The robot's head is a ball in two halves. You have the rear one; the technician takes it off to reach the wiring.

Datum: head centre on the joint plane, z backward. The front half is 276 mm across and ends 0.15 mm before the plane. A 10 mm thick rib of 134.4 mm radius stands in the joint, half on either side; it is cut flat 131 mm out at each side and 115 mm below the centre. From it a rod runs back along z and ends at z = 131.85 with an M5 thread. The neck, 100 mm in diameter, enters from below, centred on the joint plane. At each side a 10 mm boss passes through the joint on the level axis. It belongs to a 68 mm ear, which laps over both halves and is unscrewed by hand before the rear one comes off.

It carries only itself, but heads get patted and bumped in transport. White, and good to look at from all round. 200 a year.

The brief wants a light, smooth shell held at one point. Vacuum-formed ABS, 3 mm thick and painted, suits 200 a year.

A full hemisphere would stand parallel to the tool at its rim. I put the centre of the 138 mm ball 3 mm in front of the joint, so the rim leans in by about 1.2° and the shell releases. At the joint it still measures 276 mm, matching the front. It stops 0.15 mm short of the plane, so the halves meet in an even 0.3 mm line.

The inside then lies at z = 132, 0.15 mm beyond the rod's end, and one 5.5 mm hole there takes the only screw. Except at its flats, the rib fills the rim to about half a millimetre, and keeps it round. At the ears about 4 mm stays open.

Half of a 101 mm opening clears the neck, and half of a 12 mm hole at each side clears the bosses.

CAD program (build123d, mm):

```python
"""Head back. z points backward from the joint and y up, so here UP means backward, FRONT down and LEFT the robot's right."""

from build123d import *

WALL = 3
SPLIT = 0.15
NECK_D = 100
HEAD_R = 138
HEAD_SHIFT = 3
EAR_BOSS = 10
FAR = 2000
UP = Vector(0, 0, 1)
FRONT = Vector(0, -1, 0)
LEFT = Vector(1, 0, 0)
CLEAR = {3: 3.4, 4: 4.5, 5: 5.5, 6: 6.6, 8: 9}


def room(low, high):
    """The box between two corners."""
    return Solid.make_box(*(b - a for a, b in zip(low, high)), Plane(low))


def bore(point, way, diameter, depth=20):
    """A drill's room through a wall at that point."""
    return Solid.make_cylinder(diameter / 2, depth, Plane(Vector(point) - Vector(way).normalized() * depth / 2, z_dir=way))


def dome(radius):
    """The ball of a head shell: its centre lies in front of the joint, z = 0."""
    return Solid.make_sphere(radius, Plane((0, 0, -HEAD_SHIFT)))


HEAD_BORES = [((0, 5 - HEAD_R, 0), FRONT, NECK_D + 1, 36)] + [((side * (HEAD_R - 2), 0, 0), LEFT * side, EAR_BOSS + 2, 12) for side in (-1, 1)]
HEAD_SCREW_BORE = ((0, 0, HEAD_R - HEAD_SHIFT - 1), UP, CLEAR[5], 10)

with BuildPart() as shell:
    add(dome(HEAD_R) & room((-FAR, -FAR, SPLIT), (FAR, FAR, FAR)))
    add(dome(HEAD_R - WALL), mode=Mode.SUBTRACT)
    add([bore(*hole) for hole in HEAD_BORES + [HEAD_SCREW_BORE]], mode=Mode.SUBTRACT)

result = shell.part
```
